On each side of a stump grinder's disc, a rubber shaft seal keeps grit out of the bearing. I need the ring that the seal's lip runs on.

The shaft is 40.02 mm in diameter and turns at 1,700 rpm. Your ring slides over it and fills the 13 mm between the disc's hub and the bearing's inner ring. One bolt in the shaft's end clamps the whole stack, so the ring must carry some 40 kN from end to end and keep the bearing square. The seal is 50 × 72 × 8 mm and starts 1.5 mm from the hub. Sand and wet wood dust reach the lip. It should be replaceable without a new shaft. Quantity: 300 a year.

Grit under the lip will wear a groove, so the running surface has to be hard. The ring is turned from 42CrMo4, hardened, and then ground outside, in the bore and on both end faces. Hardening warps the faces a little, and the clamped bearing sits only as square as they are, so they are ground parallel within 0.01 mm. The lip runs at π × 0.05 m × 28.3 /s = 4.5 m/s.

It is 50 mm outside to suit the seal and 13 mm long to fill the gap. The bore is 40.06 mm, 0.04 mm over the shaft, so it slides on by hand and still runs true.

All edges have 1 mm chamfers. Outside, they let the lip ride up without being cut, and leave 11 mm of straight surface under the 8 mm seal. The end faces keep a ring from 42 to 48 mm, about 420 mm², which takes the 40 kN at 95 MPa.

The part in build123d (millimetres):

```python
"""Seal sleeve."""

from build123d import *

CUTTER_BEARING, SEAL = (40, 80, 23), (50, 72, 8)  # 22208
BEARING_Y = 61
HUB_Y = 48


def outline(*points):
    """A polygon; a third number rounds that corner."""
    with BuildSketch() as flat:
        Polygon(*[p[:2] for p in points], align=None)
        for x, y, r in (p for p in points if len(p) > 2):
            fillet(flat.vertices().sort_by_distance((x, y, 0))[0], r)
    return flat.sketch


def turned(*points):
    """The section of a round piece, from (diameter, z); a third number chamfers that corner."""
    spots, corners = [Vector(p[0] / 2, p[1]) for p in points], []
    for k, (p, here) in enumerate(zip(points, spots)):
        ends = (spots[k - 1], spots[(k + 1) % len(spots)])
        corners += [here + (end - here).normalized() * p[2] for end in ends] if len(p) > 2 else [here]
    return Plane.XZ * outline(*[(c.X, c.Y) for c in corners])


def sleeve(inside, outside, length, edge=0.5):
    with BuildPart() as ring:
        revolve(turned((inside, 0, edge), (outside, 0, edge), (outside, length, edge), (inside, length, edge)), Axis.Z)
    return ring.part


SLEEVE = (CUTTER_BEARING[0] + 0.06, SEAL[0], BEARING_Y - HUB_Y)

result = sleeve(*SLEEVE, 1)
```
